- Job: close the back of a leg press's drive housing, top to bottom, and come off for service while the frame stays assembled.
- Datum: bulkhead's rear face, centre line, floor.
- Side frames stand 732.5 apart; their rear edges are 204 behind the datum, with large rounded corners.
- It laps over a deck (top at 544) and under a floor sheet (underside at 260.5). Both start 10 behind the datum. M5 screws at 6.35 ahead, y = ±110 and ±320, top and bottom.
- Two posts, y = ±267.5 to ±280.2, rise through the top.
- Two ribs, y = ±16.5 to ±26.0, leave to the rear below height 402; their underside there is at about 300.
- The actuator that holds up the backrest is pinned between the ribs, 400 behind the datum; its gearbox, 66 wide, begins about 370 behind.
- A seat is bolted between the posts, over the top screws; it lifts off first.
- Two rows of four M23 sockets, 45 apart, centred at y = ±160, height 417, on panels 190 behind.
- One 6 mm cable enters through an M12 gland.
- Running belts lie inside: no finger access. Earth connection M5.
- Quantity: 40 a year.

One sheet wraps the whole back: 1.52 mm 5052, cut flat, then rolled at four bends to inside radii of 96, 66, 96 and 96 mm. At the top and back it lies about 3 mm inside the side frames' edges. It is 731 mm wide, which leaves 0.75 mm a side.

Removal decides the cut-outs. The slots for the posts are open at the front edge, so the cover draws straight back past them; they give 2 mm each side. The ribs pass through an opening low in the back, also with 2 mm beside them. Between the ribs a tongue 29 mm wide remains, because an open gap there would let fingers through to the belts. The cable gland sits in this tongue. A finger still enters under each rib (about 13 × 22 mm) and below the place where each post leaves (about 17 × 48 mm), but the belts lie over 140 mm from these openings, and ISO 13857 asks for 120 mm.

With the seat off and the gland's cap nut slack, the cover draws back about 170 mm, which bares the belts; then it meets the actuator. It does not come right off until the actuator is taken out, and the backrest must be propped before a pin is drawn.

Two windows of 173 × 36 mm clear the socket rows. The rear wall stands 10 mm behind the panels, so the sockets reach through. One row of 5.5 mm holes at top and bottom shares the deck's and floor sheet's screws. A 5 mm hole takes the earth stud.

The part in build123d (millimetres):

```python
"""Rear cover. x runs forward from a point 110 behind the bulkhead's rear face (BULK_X); y and z count from the centre line and the floor. The keels are the two ribs."""

import math
from build123d import *

SKIN = 1.52
DECK_T = 3.04
PLATE_10 = 9.53
PLATE_13 = 12.7
PLATE_32 = 31.75
CLEAR = {3: 3.4, 4: 4.5, 5: 5.5, 6: 6.6, 8: 9.0, 10: 11.0, 12: 13.5}
FRAME_OUT = 398
FRAME_IN = FRAME_OUT - PLATE_32
BULK_X = 110
BULK_LOW = 262
BULK_TOP = 541
KEEL_IN = 16.5
POST_IN = 267.5
DRUM_LOW = 258
COVER_HALF = FRAME_IN - 0.75
LAP_X = BULK_X + PLATE_13 / 2
LAP_SCREWS_Y = (-320, -110, 110, 320)
DECK_TOP = BULK_TOP + DECK_T
REAR_X = -90
REAR_LAP = 122.5
GLAND_Z = 396
REAR_COVER_PATH = [(REAR_LAP, DECK_TOP + SKIN / 2), (45, DECK_TOP + SKIN / 2, 96), (REAR_X, 478, 66), (REAR_X, 283, 96), (70, BULK_LOW - 1.5 * SKIN, 96), (REAR_LAP, BULK_LOW - 1.5 * SKIN)]
PANEL_Y = 160
SOCKET_Z = 417
SOCKET_PITCH = 45
POWER_Y, AUX_Y, ENCODER_Y, SIGNAL_Y = (SOCKET_PITCH * k for k in (1.5, 0.5, -0.5, -1.5))  # outward from a panel's middle
REAR_STUD = (88, -320)  # earth stud
STUD_D = 5
X = Vector(1, 0, 0)
Z = Vector(0, 0, 1)
UP = (Align.CENTER, Align.CENTER, Align.MIN)
SIDES = (1, -1)  # left, right


def outline(corners):
    """A face through corners (u, v) or (u, v, radius)."""
    points, runs = [Vector(c[0], c[1]) for c in corners], []
    for k, corner in enumerate(corners):
        here, radius = points[k], corner[2] if len(corner) > 2 else 0
        back, on = (points[k - 1] - here).normalized(), (points[(k + 1) % len(points)] - here).normalized()
        half = math.radians(back.get_angle(on)) / 2
        reach = radius / math.tan(half)
        runs.append((here + back * reach, here + (back + on).normalized() * (radius / math.sin(half) - radius), here + on * reach) if radius else (here,))
    edges = []
    for run, following in zip(runs, runs[1:] + runs[:1]):
        if len(run) == 3:
            edges.append(Edge.make_three_point_arc(*run))
        if (following[0] - run[-1]).length > 1e-6:
            edges.append(Edge.make_line(run[-1], following[0]))
    face = Face(Wire(edges))
    return face if face.normal_at().Z > 0 else -face


def beside(path, gap, thickness=0):
    """The path moved to its left by gap. Its radii are those inside a strip of that thickness."""
    points, moved = [Vector(p[0], p[1]) for p in path], []
    for k, point in enumerate(points):
        ways = [(b - a).normalized() for a, b in zip(points[max(k - 1, 0):], points[max(k - 1, 0) + 1:k + 2])]
        left, last = Z.cross(ways[0]), Z.cross(ways[-1])
        spot = point + (left + last) * (gap / (1 + left.dot(last)))
        radius = [path[k][2] + thickness / 2 - math.copysign(1, ways[0].cross(ways[-1]).Z) * gap] if len(path[k]) > 2 else []
        moved.append((spot.X, spot.Y, *radius))
    return moved


def strip(path, thickness):
    """The section of a bent sheet whose middle follows the path."""
    return outline(beside(path, thickness / 2, thickness) + beside(path, -thickness / 2, thickness)[::-1])


def toward(points, way):
    return [Location(Plane(origin=p, z_dir=way)) for p in points]


def rod(points, way, d, length, mode=Mode.ADD):
    with Locations(*toward(points, way)):
        Cylinder(d / 2, length, align=UP, mode=mode)


def bore(points, way, d, depth):
    rod(points, way, d, depth, Mode.SUBTRACT)


def block(xs, ys, zs, mode=Mode.ADD):
    with Locations((sum(xs) / 2, sum(ys) / 2, sum(zs) / 2)):
        Box(abs(xs[1] - xs[0]), abs(ys[1] - ys[0]), abs(zs[1] - zs[0]), mode=mode)


corner, lower = REAR_COVER_PATH[3], REAR_COVER_PATH[4]
radius = corner[2] + SKIN / 2
hub = (REAR_X + radius, corner[1] + radius * math.tan(math.atan2(lower[0] - corner[0], corner[1] - lower[1]) / 2))
with BuildPart() as cover:
    with BuildSketch(Plane.XZ):
        add(strip(REAR_COVER_PATH, SKIN))
    extrude(amount=COVER_HALF, both=True)
    with BuildSketch(Plane.XZ):  # for the keels
        add(outline([hub, (hub[0], 408), (REAR_X - 30, 408), (REAR_X - 30, hub[1] - 130), (hub[0] - 70, hub[1] - 130)]))
    extrude(amount=KEEL_IN + PLATE_10 + 2, both=True, mode=Mode.SUBTRACT)
    with BuildSketch(Plane.XZ):
        add(strip(REAR_COVER_PATH, SKIN))
    extrude(amount=KEEL_IN - 2, both=True)  # a tongue between the keels keeps fingers from the belts
    bore([(REAR_X - SKIN, 0, GLAND_Z)], X, 12.3, 2 * SKIN)
    for s in SIDES:
        block((REAR_X - 5, REAR_LAP + 1), (s * (POST_IN - 2), s * (POST_IN + PLATE_13 + 2)), (430, 560), Mode.SUBTRACT)
    with BuildSketch(Plane.YZ.offset(REAR_X)):
        with Locations(*[(s * PANEL_Y, SOCKET_Z) for s in SIDES]):
            RectangleRounded(2 * POWER_Y + 38, 36, 8)
    extrude(amount=3, both=True, mode=Mode.SUBTRACT)
    bore([(LAP_X, y, DRUM_LOW - 5) for y in LAP_SCREWS_Y], Z, CLEAR[5], 300)
    bore([(*REAR_STUD, BULK_LOW - 2 * SKIN)], Z, STUD_D, SKIN)

result = cover.part
```
